A vehicle's electrical units are wired on the bench, then slid into a bay as one assembly. They need a common base that passes their heat to the 1.5 mm steel floor. Positions (x, y) are from its centre.
- Floor: M6 screws at (±148, ±314). Room: 370 x 760, but only 338 wide at the floor, between nuts and drain valves that stand up from it.
- Units have 3 mm feet and M5x8 screws, 7 from each end. Those over 80 wide have four, 12 from the sides; others two, on their centre line.
- Controllers 110 x 170: (100, ±180). Drive 90 x 130: (100, 0). Converter 100 x 160: (-112, 185). Contactors 56 x 90: (12, 125), (12, 225). Fuses 36 x 100: (-39, 215); 26 x 76: (-60, 50), (15, 0), (-25, 0). Relay 46 x 100: (-120, 25).
- Circuit board at (-75, -160): M3 posts with 6 mm studs, 90 x 120 apart; cover screws M5, 140 x 110 apart.
- 200 a year.

One flat plate of 5052 aluminium, 330 x 650 x 6 mm, carries everything. It conducts heat more than twice as well as mild steel, and it lies flat on the floor, so the drives' heat spreads before it has to cross the thin sheet.

The 6 mm are set by the threads. An M5x8 screw through a 3 mm foot goes 5 mm deep, a full diameter, and still ends 1 mm short of the floor. The circuit board's posts have 6 mm studs that end flush with the underside, so they would lift a thinner plate. No nuts are needed underneath, where they would hold the plate off the floor and spoil the heat path.

The outline is laser-cut with 8 mm corners. Then 34 holes are tapped M5 and four M3, all from above in one set-up. Four 6.6 mm holes near the corners take the floor screws. The plate stays bare, since the bay is closed and paint would only slow the heat.

The part in build123d (millimetres):

```python
"""Equipment plate."""

from functools import cache
from build123d import *

PLATE = (330, 650, 6)
PLATE_SCREWS = [(a * 148, b * 314) for a in (-1, 1) for b in (-1, 1)]  # near the plate's ends, where a straight driver reaches
UNITS = {  # size, places on the equipment plate
    "Motor controller": ((110, 170, 55), [(100, -180), (100, 180)]),
    "Steering drive": ((90, 130, 42), [(100, 0)]),
    "Converter": ((100, 160, 45), [(-112, 185)]),
    "Contactor": ((56, 90, 72), [(12, 125), (12, 225)]),
    "Main fuse": ((36, 100, 40), [(-39, 215)]),
    "Branch fuse": ((26, 76, 28), [(-60, 50), (15, 0), (-25, 0)]),
    "Safety relay": ((46, 100, 60), [(-120, 25)]),
}
BOARD_AT = (-75, -160)
BOARD_HOLES = [(a * 45, b * 60) for a in (-1, 1) for b in (-1, 1)]
BOARD_COVER_SCREW = 70
CLEAR = {3: 3.4, 4: 4.5, 5: 5.5, 6: 6.6, 8: 9, 10: 11}  # clearance holes


def unit_feet(size):
    """A unit's screw holes: four on the larger ones, else two."""
    return [(a * (size[0] / 2 - 12), b * (size[1] / 2 - 7)) for a in ((-1, 1) if size[0] > 80 else (0,)) for b in (-1, 1)]


UNIT_SCREWS = [(x + dx, y + dy) for size, spots in UNITS.values() for x, y in spots for dx, dy in unit_feet(size)]
COVER_SCREWS = [(BOARD_AT[0] + a * BOARD_COVER_SCREW, BOARD_AT[1] + b * 55) for a in (-1, 1) for b in (-1, 1)]
BOARD_POSTS = [(BOARD_AT[0] + x, BOARD_AT[1] + y) for x, y in BOARD_HOLES]


@cache
def make_equipment_plate():
    """Spreads the drives' heat into the floor."""
    with BuildPart() as plate:
        with BuildSketch():
            RectangleRounded(*PLATE[:2], 8)
            for spots, d in ((PLATE_SCREWS, CLEAR[6]), (UNIT_SCREWS + COVER_SCREWS, 5), (BOARD_POSTS, 3)):
                with Locations(*spots):
                    Circle(d / 2, mode=Mode.SUBTRACT)
        extrude(amount=PLATE[2])
    return plate.part


result = make_equipment_plate()
```
